Clamp between two sections of a drone's telescopic spray boom. Datum: front end of the larger tube, on the boom's axis; x runs aft.
- Larger tube: 22 mm outside, from x = 0 aft. The part stays on it for good.
- Smaller tube: 18 mm outside, sliding through. A 19.6 mm guide on its tail runs inside the larger tube to x = 60 when the boom is out, and must not pull through.
- Water hose: 11 mm outside, 26 mm below the axis. It must slide, and go in without undoing its ends.
- Loads: the jet pushes the smaller tube aft with 25 N. About 100 N pressed down on the nozzle, 280 mm ahead, puts roughly 490 N on the front support.
- Opened and closed by hand, wet.
- 60 a year.

One part has to hold one tube, clamp another and carry a hose. Sintered PA12 makes that shape in one piece.

- Aft, a socket 24 mm long is bonded to the larger tube.
- Forward, jaws 22 mm long have an 18.3 mm bore. The 19.6 mm guide can't pass it, so it is also the end stop.
- The jaws are slit only at the top. A downward push on the nozzle presses on their solid lower half: 490 N over 18 × 22 mm is 1.2 MPa.
- A cross cut frees the jaws from the stiff socket, so that they can close.
- The M5 bolt's axis lies 5 mm above the tube, which keeps the ears short and stiff. A hexagon pocket holds its head, so one hand can turn a wing nut.
- Below, an open ring with a 12.5 mm bore lets the hose slide. Its 9 mm mouth lets the hose snap in.

CAD program (FreeCAD, mm):

```python
"""Small collar."""

import math

import FreeCAD as App
import Part
from FreeCAD import Vector

CLEAR = {3: 3.4, 4: 4.5, 5: 5.5}
PRINT_BOND = 0.3  # play of a tube in a printed bore, on the diameter
LEAD_IN = 0.5
BOOM_DS = (26, 22, 18)
COLLAR_SOCKET = 24
COLLAR_JAW = 22
COLLAR_WALL = 3
EAR_RISE, EAR_R, EAR_W, SLIT_W, HEAD_SEAT = 5, 8, 24, 2.5, 8.5  # the bolt runs close to the tube, so the ears hardly bend
HOSE_D = 11
CLIP_DROP = 26
X = Vector(1, 0, 0)
Y = Vector(0, 1, 0)


def boss(d, at, along, length):
    return Part.makeCylinder(d / 2, length, Vector(*at), along)


def cross_hole(d, at, along, length):
    return boss(d, Vector(*at) - along * (length / 2), along, length)


def socket(d, at, along, depth, lead=LEAD_IN):
    return [
        boss(d, at, along, depth),
        Part.makeCone(d / 2 + lead, d / 2, lead, Vector(*at), along),
    ]


def through_socket(d, at, along, length, lead=LEAD_IN):
    start = Vector(*at) - along * (length / 2)
    far_lead = start + along * (length - lead)
    return socket(d, start, along, length, lead) + [
        Part.makeCone(d / 2, d / 2 + lead, lead, far_lead, along)
    ]


def block(xs, ys, zs):
    size = [abs(b - a) for a, b in (xs, ys, zs)]
    return Part.makeBox(*size, Vector(min(xs), min(ys), min(zs)))


def both(half):
    return -half, half


def hexagon(across, at):
    """A hexagon square to y, with a corner on top."""
    r = across / 2 / math.cos(math.radians(30))
    angles = [math.radians(60 * i) for i in range(6)]
    points = [Vector(*at) + Vector(r * math.sin(a), 0, r * math.cos(a)) for a in angles]
    return Part.Face(Part.makePolygon(points + points[:1]))


def ear(x, z, y_min, y_max):
    """One round-topped ear, from the middle of the tube up."""
    foot_a, foot_b = Vector(x - EAR_R, y_min, 0), Vector(x + EAR_R, y_min, 0)
    side_a, side_b = Vector(x - EAR_R, y_min, z), Vector(x + EAR_R, y_min, z)
    top = Vector(x, y_min, z + EAR_R)
    outline = Part.Wire([
        Part.LineSegment(foot_a, side_a).toShape(),
        Part.Arc(side_a, top, side_b).toShape(),
        Part.LineSegment(side_b, foot_b).toShape(),
        Part.LineSegment(foot_b, foot_a).toShape(),
    ])
    return Part.Face(outline).extrude(Y * (y_max - y_min))


def pinch_ears(part, x, d, slit, side=1):
    """Ears over a tube of diameter d, slit between two x, for an M5 bolt whose head is trapped on that side of y."""
    z = d / 2 + EAR_RISE
    part = part.cut(block(slit, both(SLIT_W / 2), (0, z + EAR_R)))
    for y_min, y_max in ((-EAR_W / 2, -SLIT_W / 2), (SLIT_W / 2, EAR_W / 2)):
        part = part.fuse(ear(x, z, y_min, y_max))
    part = part.removeSplitter()
    part = part.cut(cross_hole(CLEAR[5], (x, 0, z), Y, EAR_W))
    head = hexagon(8.3, (x, side * HEAD_SEAT, z)).extrude(Y * (side * (EAR_W / 2 - HEAD_SEAT)))
    return part.cut(head)


def hose_clip(part, x, drop):
    """An open ring under the boom; the hose is pushed in from below and can slide."""
    part = part.fuse([
        block((x - 5, x + 5), both(3), (0, -drop)),
        boss(HOSE_D + 6, (x - 5, 0, -drop), X, 10),
    ]).removeSplitter()
    for tool in through_socket(HOSE_D + 1.5, (x, 0, -drop), X * -1, 10, 1):
        part = part.cut(tool)
    return part.cut(block((x - 5, x + 5), both(HOSE_D / 2 - 1), (-drop, -drop - HOSE_D)))


COLLAR_BOLT_X, CLIP_X = -13, 12


def collar(outer, inner):
    part = boss(outer + 2 * COLLAR_WALL, (-COLLAR_JAW, 0, 0), X, COLLAR_JAW + COLLAR_SOCKET)
    part = part.makeChamfer(1, [e for e in part.Edges if isinstance(e.Curve, Part.Circle)])
    part = pinch_ears(part, COLLAR_BOLT_X, inner, (-COLLAR_JAW, -3))
    part = part.cut(block((-4.5, -3), both(outer), (0, outer)))  # frees the jaws from the socket
    part = hose_clip(part, CLIP_X, CLIP_DROP)
    bores = socket(outer + PRINT_BOND, (COLLAR_SOCKET, 0, 0), X * -1, COLLAR_SOCKET)
    bores += through_socket(inner + PRINT_BOND, (-COLLAR_JAW / 2, 0, 0), X, COLLAR_JAW)
    for tool in bores:
        part = part.cut(tool)
    return part.removeSplitter()


result = collar(*BOOM_DS[1:])
Part.show(result)
```
